Needed: 50,000 covers a year to close a servo's gear room and hold the upper ends of its shafts. Heights are from the joint face, x from the output axis.

- Outline 40 × 20 mm, x = −10 to 30; bracket face at 12.4.
- Output bearing, 10 × 3 mm, already on its shaft: x = 0, from 10.35; 300 N.
- Two bushes, 4.2 × 4 mm: x = 10.65 and 19.65, from 7.6; 190 N.
- Wheels: 16.9 mm at x = 0, 0.5 to 4.5; 14.5 mm at x = 10.65, 5 to 7.5.
- Stop pin, 2.5 mm, 5.5 mm from the axis, 1.5 to 7.5 high, toward −x at neutral. Arrest it 5° beyond ±90°, against 356 N.
- Deck below: 1.6 mm locating holes at (6.2, 7.6) and (25, −7.6).
- M2 × 20 screws: x = −7.6 and 27.6, y = ±7.6.
- Bracket screws entering 3.5 mm: (8, ±7), (21, ±7), (27.6, 0).
- Horn hub above 14.9.

So many seats in one piece, at this volume, call for injection moulding. Glass-filled nylon gives the stiffness. Side walls are 1.2 mm and the roof 1.3 mm.

The bearing stands higher than the roof, so a 13 mm boss rises 1.9 mm round it. The seat is 9.98 mm, a light push fit. Its shoulder lies 0.15 mm above the bearing, so the case screws never load the balls.

Each bush sits in a 6.4 mm boss. Ribs 0.9 mm thick tie these to each other and to the bracket bosses in the side walls.

Two wedges stop the pin and lead its force past the 14.5 mm wheel, at 0.45 mm, into the side walls. Their inner corners lie 5.15 mm from the axis, so the bearing passes with 0.15 mm as the cover goes on.

Two 1.5 mm dowels with crush ribs are 4.4 mm long, so they enter before the bearing does. Bracket pilots are 4 mm deep, and no screw bottoms. Open corner recesses keep the screw heads below the bracket face.

CAD program (CadQuery, mm):

```python
"""Top cover."""

import math
import cadquery as cq


class Gear:
    def __init__(self, module, teeth, shift, width):
        self.module, self.teeth, self.shift, self.width = module, teeth, shift, width


CASE_L, CASE_W, CORNER_R = 40, 20, 1.5
CASE_X = 10  # middle of the case, from the output axis
SHELL_Z = 16
SHELL_H = 17
TOP_H = 12.4
SEAM = 0.1
TOP_Z = SHELL_Z + SHELL_H + SEAM
EDGE = 1.2
DRAFT = 0.5
BLEND = 0.4  # inside the covers
WALL = 1.2
ROOF = 1.3
SCREW_IN = 2.4  # case screws, from both sides of a corner
SCREW_DX, SCREW_DY = CASE_L / 2 - SCREW_IN, CASE_W / 2 - SCREW_IN
CORNERS = [(CASE_X + i * SCREW_DX, j * SCREW_DY) for i in (-1, 1) for j in (-1, 1)]
M2_CLEAR = 2.2
COLUMN_R = 1.9  # round each case screw
RECESS_R, RECESS_H, RECESS_EDGE = 2.35, 1.9, 0.2  # open corners of the top cover
BOSS_D, BOSS_H, BOSS_R = 13, 1.9, 1.5
BOSS_HOLE = 7.5  # clears the bearing's inner ring
PILOT_D, PILOT_EDGE, PILOT_BOSS_R = 1.7, 0.15, 1.7  # bracket holes, for 2 x 5 tapping screws through 1.5 sheet
BRACKET_HOLES = [(8, -7), (8, 7), (21, -7), (21, 7), (27.6, 0)]  # the holes at +y mirror those at -y
TOP_PILOT_H = 4
PILOT_FLOOR = 0.6
RIB_T, RIB_Z = 0.9, TOP_Z + TOP_H - TOP_PILOT_H - PILOT_FLOOR  # the top cover's ribs and bosses end at one level, over the third wheel
DOWELS = [(6.2, SCREW_DY), (25, -SCREW_DY)]  # moulded on the top cover; three crush ribs centre each in the deck
DOWEL_D = 1.5
DOWEL_L = 4.4
DOWEL_POST_R = 1.05
DIMPLE_X, DIMPLE_D, DIMPLE_H = 16.4, 2, 0.25
DECK_REBATE_H = 5
FIT, LEAD_IN = 0.1, 0.3  # a side, at pilots and rebates
FIRST_PINION, SECOND_WHEEL = Gear(0.3, 11, 0.4, 3.2), Gear(0.3, 49, -0.4, 1.2)  # the fewest teeth that leave a rim round the centre pin
THIRD_WHEEL = Gear(0.4, 35, -0.4, 2.5)
THIRD_PINION = Gear(0.5, 10, 0.4, 7)
CENTRE_X = 10.65  # working centre distance of the shifted last mesh
SECOND_X = CENTRE_X + FIRST_PINION.module * (FIRST_PINION.teeth + SECOND_WHEEL.teeth) / 2
FLOAT = 0.1
FACE_GAP = 0.45  # between gears that overlap, more than both can float
BUSH_D, BUSH_BOSS_D, BUSH_PROUD, UPPER_BUSH_H = 4.2, 6.4, 0.2, 4
LOWER_BUSH_H = 2.1
BUSH_SEAT = BUSH_D - 0.03  # moulded; the bush's knurl bites into it
BREAK = 0.1  # edge break on small turned pieces
DECK_Z, DECK_T = SHELL_Z + SHELL_H - DECK_REBATE_H, 2
LOWER_BUSH_Z = DECK_Z + DECK_T + BUSH_PROUD - LOWER_BUSH_H
UPPER_BUSH_Z = RIB_Z - BUSH_PROUD
FIRST_Z = LOWER_BUSH_Z + LOWER_BUSH_H + FLOAT
THIRD_PINION_Z = FIRST_Z + FIRST_PINION.width + FLOAT
THIRD_WHEEL_Z = THIRD_PINION_Z + THIRD_PINION.width - THIRD_WHEEL.width
UPPER_BEARING_D, UPPER_BEARING_H = 10, 3  # MR106ZZ, static rating 218 N: 113 N from the teeth at stall, and up to 57 N from the payload; stalled against the stop it takes 300 N, over the rating, and must then be checked for rough running
UPPER_BEARING_Z = 43.45
END_PLAY = 0.15  # over the upper bearing, so that the case screws never load the balls
NYLON_PRESS = 0.02
UPPER_SEAT_D = UPPER_BEARING_D - NYLON_PRESS
COLLAR_D = 12.4
CRUSH_R = 0.25
CRUSH = 0.045
OVERTRAVEL = 5
STOP_R = 5.5
STOP_D = 2.5
BUTTRESS_Y, BUTTRESS_Z, BUTTRESS_KNEE, BUTTRESS_END_X = 4.85, THIRD_WHEEL_Z, (4.4, 3.9), 9.4  # the upper bearing passes between the two
BUTTRESS_GUSSET, BUTTRESS_CORE_D, BUTTRESS_CORE_AT = 1.8, 2, (4.1, 7.6)  # the core lies by the side wall, out of the stop's line of load
AXIS = [(0, 0)]
PINS = [(CENTRE_X, 0), (SECOND_X, 0)]


def bosses(places, z0, z1, d, angle=0):
    """Round bosses, d across at z0 and drafted toward z1."""
    height = abs(z1 - z0)
    way = cq.Vector(0, 0, math.copysign(1, z1 - z0))
    solids = []
    for x, y in places:
        if angle:
            end_r = d / 2 - height * math.tan(math.radians(angle))
            solids.append(cq.Solid.makeCone(d / 2, end_r, height, cq.Vector(x, y, z0), way))
        else:
            solids.append(cq.Solid.makeCylinder(d / 2, height, cq.Vector(x, y, z0), way))
    return cq.Workplane().newObject(solids)


def lead_ins(places, z, way, d, size=LEAD_IN):
    """Chamfers for the mouths of holes, d across, that run up (1) or down (-1) from z."""
    return bosses(places, z, z + way * (size + BREAK), d + 2 * size, 45)


def crush_rib(height):
    """With a tapered end to lead in."""
    return (
        cq.Workplane("XZ")
        .polyline([(0, 0), (CRUSH_R, 0), (CRUSH_R, 0.3 - height), (CRUSH_R / 2, -height), (0, -height)])
        .close()
        .revolve(360, (0, 0, 0), (0, 1, 0))
    )


def corner_blocks(r, z, height, angle):
    """Blocks that run from radius r about each case screw out past the corner, down from z."""
    side = 10
    return (
        cq.Workplane(origin=(CASE_X, 0, z))
        .rarray(2 * (SCREW_DX - r) + side, 2 * (SCREW_DY - r) + side, 2, 2)
        .rect(side - 2 * r, side - 2 * r)
        .offset2D(r)
        .extrude(-height, taper=angle)
    )


def room(wall, column_r, corner_r):
    """The inside of the case behind a wall of that thickness, clear of the screw columns."""
    side = 10
    x, y = SCREW_DX + 0.1, SCREW_DY + 0.1
    off_wall = cq.selectors.BoxSelector((-x, -y, -1), (x, y, 1))
    return (
        cq.Sketch()
        .rect(CASE_L - 2 * wall, CASE_W - 2 * wall)
        .rarray(2 * (SCREW_DX - column_r) + side, 2 * (SCREW_DY - column_r) + side, 2, 2)
        .rect(side, side, mode="s")
        .reset()
        .vertices(off_wall)
        .fillet(column_r)
        .reset()
        .vertices(cq.selectors.InverseSelector(off_wall))
        .fillet(corner_r)
        .reset()
    )


def wall_bosses(places, z0, z1, r, inset=WALL / 2):
    """Bosses of radius r, each run into the wall beside it, to that far from the case's outside."""
    solids = cq.Workplane()
    for x, y in places:
        reach = CASE_W / 2 - inset - abs(y) if y else CASE_X + CASE_L / 2 - inset - x
        solids = solids.add(
            cq.Workplane()
            .moveTo(0, r)
            .lineTo(reach, r)
            .lineTo(reach, -r)
            .lineTo(0, -r)
            .threePointArc((-r, 0), (0, r))
            .close()
            .extrude(z1 - z0, taper=DRAFT)
            .rotate((0, 0, 0), (0, 0, 1), math.copysign(90, y) if y else 0)
            .translate((x, y, z0))
        )
    return solids


def tip_d(gear):
    return gear.module * (gear.teeth + 2 + 2 * gear.shift)


def buttresses(z0, z1):
    """A stop face on each side, on a wedge that leads its load past the third wheel into the side wall."""
    face_x, wall_y = STOP_R * math.sin(math.radians(OVERTRAVEL)) + STOP_D / 2, CASE_W / 2 - WALL + BLEND
    wedge = (
        cq.Workplane(origin=(0, 0, z0))
        .polyline([(face_x, BUTTRESS_Y), BUTTRESS_KNEE, (BUTTRESS_END_X, wall_y), (face_x, wall_y)])
        .close()
        .extrude(z1 - z0, taper=DRAFT)
    )
    gusset = (
        cq.Workplane(origin=(0, 0, z0))
        .polyline([
            (face_x - BUTTRESS_GUSSET, wall_y),
            (face_x + BUTTRESS_GUSSET, wall_y - 2 * BUTTRESS_GUSSET),
            (face_x + BUTTRESS_GUSSET, wall_y),
        ])
        .close()
        .extrude(z1 - z0, taper=DRAFT)
    )
    return (
        wedge.union(gusset)
        .cut(bosses(PINS[:1], z0, z1, tip_d(THIRD_WHEEL) + 2 * FACE_GAP, -DRAFT))
        .cut(bosses([BUTTRESS_CORE_AT], z0, z1, BUTTRESS_CORE_D, -DRAFT))
        .mirror("XZ", union=True)
    )


def pin_ribs(z0, z1):
    """Tie the bosses of the pin bushes to each other, and to the bracket bosses in the side walls."""
    ties = [PINS, *[(min(PINS, key=lambda pin: math.dist(pin, hole)), hole) for hole in BRACKET_HOLES if hole[1]]]
    solids = cq.Workplane()
    for a, b in ties:
        solids = solids.add(
            cq.Workplane()
            .rect(math.dist(a, b), RIB_T)
            .extrude(z1 - z0, taper=DRAFT)
            .rotate((0, 0, 0), (0, 0, 1), math.degrees(math.atan2(b[1] - a[1], b[0] - a[0])))
            .translate(((a[0] + b[0]) / 2, (a[1] + b[1]) / 2, z0))
        )
    return solids


ceiling, recess, ribs = TOP_H - ROOF, TOP_H - RECESS_H, RIB_Z - TOP_Z
seat = UPPER_BEARING_Z - TOP_Z
shoulder, bush = seat + UPPER_BEARING_H + END_PLAY, UPPER_BUSH_Z - TOP_Z

cover = (
    cq.Workplane(origin=(CASE_X, 0, 0))
    .rect(CASE_L - 2 * CORNER_R, CASE_W - 2 * CORNER_R)
    .offset2D(CORNER_R)
    .extrude(TOP_H, taper=DRAFT)
    .faces(">Z")
    .edges()
    .chamfer(EDGE)
)
cover = cover.union(bosses(AXIS, TOP_H, TOP_H + BOSS_H, BOSS_D, 1))
cover = cover.faces(">Z").edges().fillet(BOSS_R)

# Gear room, lower under the corner recesses
lower_room = (
    cq.Workplane(origin=(CASE_X, 0, 0))
    .placeSketch(room(WALL, COLUMN_R, 0.5))
    .extrude(recess - ROOF, taper=DRAFT)
)
upper_room = (
    cq.Workplane(origin=(CASE_X, 0, recess - ROOF))
    .placeSketch(room(WALL + BREAK, RECESS_R + 1, 0.5))
    .extrude(RECESS_H, taper=DRAFT)
    .faces(">Z")
    .edges()
    .fillet(BLEND)
)
cover = cover.cut(lower_room).cut(upper_room)

# Dowels, on posts in the side walls
cover = (
    cover.union(wall_bosses(DOWELS, ceiling, 0, DOWEL_POST_R))
    .union(bosses(DOWELS, 0, 2 * LEAD_IN - DOWEL_L, DOWEL_D))
    .union(bosses(DOWELS, 2 * LEAD_IN - DOWEL_L, -DOWEL_L, DOWEL_D, 25))
)
crush_at = (DOWEL_D + FIT) / 2 + CRUSH - CRUSH_R
for x, y in DOWELS:
    for angle in (-90, 30, 150):
        a = math.radians(angle)
        cover = cover.union(
            crush_rib(DOWEL_L - 1).translate((x + crush_at * math.cos(a), y + crush_at * math.sin(a), 0))
        )

# Corner recesses, with their outer edges broken
cover = cover.cut(corner_blocks(RECESS_R, TOP_H, RECESS_H, 1))
cover = (
    cover.edges()
    .filter(
        lambda e: abs(e.Center().z - recess) < 0.01
        and (abs(e.Center().x - CASE_X) > SCREW_DX + 1.5 or abs(e.Center().y) > SCREW_DY + 1.5)
    )
    .chamfer(RECESS_EDGE)
)
cover = cover.cut(bosses(CORNERS, 0, TOP_H, M2_CLEAR + BREAK, DRAFT))

# Seat of the upper bearing
cover = (
    cover.union(bosses(AXIS, ceiling, seat, COLLAR_D, 1))
    .cut(bosses(AXIS, seat, shoulder, UPPER_SEAT_D))
    .cut(lead_ins(AXIS, seat, 1, UPPER_SEAT_D))
    .cut(bosses(AXIS, shoulder, TOP_H + BOSS_H, BOSS_HOLE))
)

# Two cored buttresses that stop the output wheel's pin
cover = cover.union(buttresses(ceiling, BUTTRESS_Z - TOP_Z))

# Ribbed seats of the pin bushes
cover = (
    cover.union(bosses(PINS, ceiling, ribs, BUSH_BOSS_D, 1))
    .union(pin_ribs(ceiling, ribs))
    .cut(bosses(PINS, bush, bush + UPPER_BUSH_H, BUSH_SEAT))
    .cut(lead_ins(PINS, ribs, 1, BUSH_SEAT))
)

# Bracket holes
cover = (
    cover.union(wall_bosses(BRACKET_HOLES, ceiling, ribs, PILOT_BOSS_R))
    .cut(bosses(BRACKET_HOLES, TOP_H, TOP_H - TOP_PILOT_H, PILOT_D, DRAFT))
    .cut(lead_ins(BRACKET_HOLES, TOP_H, -1, PILOT_D, PILOT_EDGE))
    .cut(bosses([(DIMPLE_X, 0)], TOP_H, TOP_H - DIMPLE_H, DIMPLE_D, 30))
)

result = cover
```
